- Holds a small antenna mast upright on one of a drone's arm stubs.
- Datum: stub axis, with z up through the mast.
- Stub: painted plastic 2 mm thick, a cylinder 62 mm across for 30 mm of its length. No screws may go into it.
- Mast foot: a round aluminium piece 30 mm across that stands on top of the stub. It has a cross slot 12.4 mm wide in its underside, with its roof at z = 34.1, and two M2.5 threads 5.5 mm either side of centre. Its screws go in from below, with heads 1.4 mm high.
- A cable in a 5 mm rubber sleeve passes down the centre, through a 4.5 mm hole in the stub.
- The mast reaches z = 117 and gets knocked in handling; it must not turn.
- Outdoors. 60 a year.

With no screws allowed in the stub, the mast has to be held by grip, and a strap right round spreads that over the plastic. I cut it from 0.61 mm stainless 304, which stands the weather bare and is thin enough to draw down snugly. The blank is laser cut with its holes, the ears and knees are bent on the brake, and the ring is rolled.

The band is 12 mm wide, to lie in the foot's 12.4 mm slot. That keeps the foot from turning on it.

On top it leaves the circle and runs flat for about 18 mm at z = 33.5. This leaves 2.5 mm above the stub, where the two foot screws' heads fit. Between them a 4.5 mm hole passes the cable and squeezes its sleeve.

Below, two ears stand 5 mm apart, and an M4 screw draws them together. That gap is the take-up for paint and tolerance.

The model, in CadQuery:

```python
"""Antenna band."""

import math
import cadquery as cq

STUB_R = 31
BAND_W, BAND_T, BAND_Z, BAND_FLAT, BAND_BEND_R, BAND_WRAP, BAND_EAR_R, BAND_EAR = 12, 0.61, 33.5, 9, 3, 172, 1.5, 9.5
BAND_HOLE_FROM_END = 5
FOOT_SCREW_Y = 5.5
LEAD_HOLE = 4.5


def sin(degrees):
    return math.sin(math.radians(degrees))


def cos(degrees):
    return math.cos(math.radians(degrees))


def band_path():
    """Half of the antenna band from the middle of its top: (straight, turn to the left, inner radius) in a row."""
    top, bend, ring = BAND_Z + BAND_T / 2, BAND_BEND_R + BAND_T / 2, STUB_R + BAND_T / 2
    reach = math.hypot(BAND_FLAT, top - bend)
    knee = math.degrees(math.atan2(BAND_FLAT, top - bend) + math.acos((ring - bend) / reach))
    return [(BAND_FLAT, -knee, BAND_BEND_R), (math.sqrt(reach**2 - (ring - bend) ** 2), knee - BAND_WRAP, STUB_R), (0, BAND_WRAP - 90, BAND_EAR_R), (BAND_EAR, 0, 0)]


BAND_SCREW_Z = (STUB_R + BAND_T + BAND_EAR_R) * cos(BAND_WRAP) - BAND_EAR + BAND_HOLE_FROM_END


def folded_section(plane, start, heading, path, thickness):
    """The section of a sheet whose middle runs from start along the path."""

    def ahead(at, straight):
        x, y, way = at
        return x + straight * cos(way), y + straight * sin(way), way

    def around(at, turn, radius):
        x, y, way = at
        r = math.copysign(radius, turn)
        return x + r * (sin(way + turn) - sin(way)), y + r * (cos(way) - cos(way + turn)), way + turn

    def beside(at, side):
        x, y, way = at
        return x - side * thickness / 2 * sin(way), y + side * thickness / 2 * cos(way)

    def draw(section, middle, end, side):
        if middle is None:
            return section.lineTo(*beside(end, side))
        return section.threePointArc(beside(middle, side), beside(end, side))

    # each leg of the sheet's middle: start, middle of the arc (None for a line), end
    legs = []
    at = (*start, heading)
    for straight, turn, radius in path:
        if straight:
            end = ahead(at, straight)
            legs.append((at, None, end))
            at = end
        if turn:
            end = around(at, turn, radius + thickness / 2)
            legs.append((at, around(at, turn / 2, radius + thickness / 2), end))
            at = end

    # out along the right side, back along the left
    section = cq.Workplane(plane).moveTo(*beside(legs[0][0], -1))
    for _, middle, end in legs:
        section = draw(section, middle, end, -1)
    section = section.lineTo(*beside(at, 1))
    for begin, middle, _ in reversed(legs):
        section = draw(section, middle, begin, 1)
    return section.close()


half = folded_section("YZ", (0, BAND_Z + BAND_T / 2), 0, band_path(), BAND_T).extrude(BAND_W / 2, both=True)
part = half.union(half.mirror("XZ"))

top = cq.Workplane("XY", origin=(0, 0, BAND_Z))
lead_hole = top.circle(LEAD_HOLE / 2).extrude(2, both=True)
foot_holes = top.pushPoints([(0, -FOOT_SCREW_Y), (0, FOOT_SCREW_Y)]).circle(1.4).extrude(2, both=True)
ear_holes = cq.Workplane("XZ", origin=(0, 0, BAND_SCREW_Z)).circle(2.25).extrude(10, both=True)

result = part.cut(lead_hole).cut(foot_holes).cut(ear_holes)
```
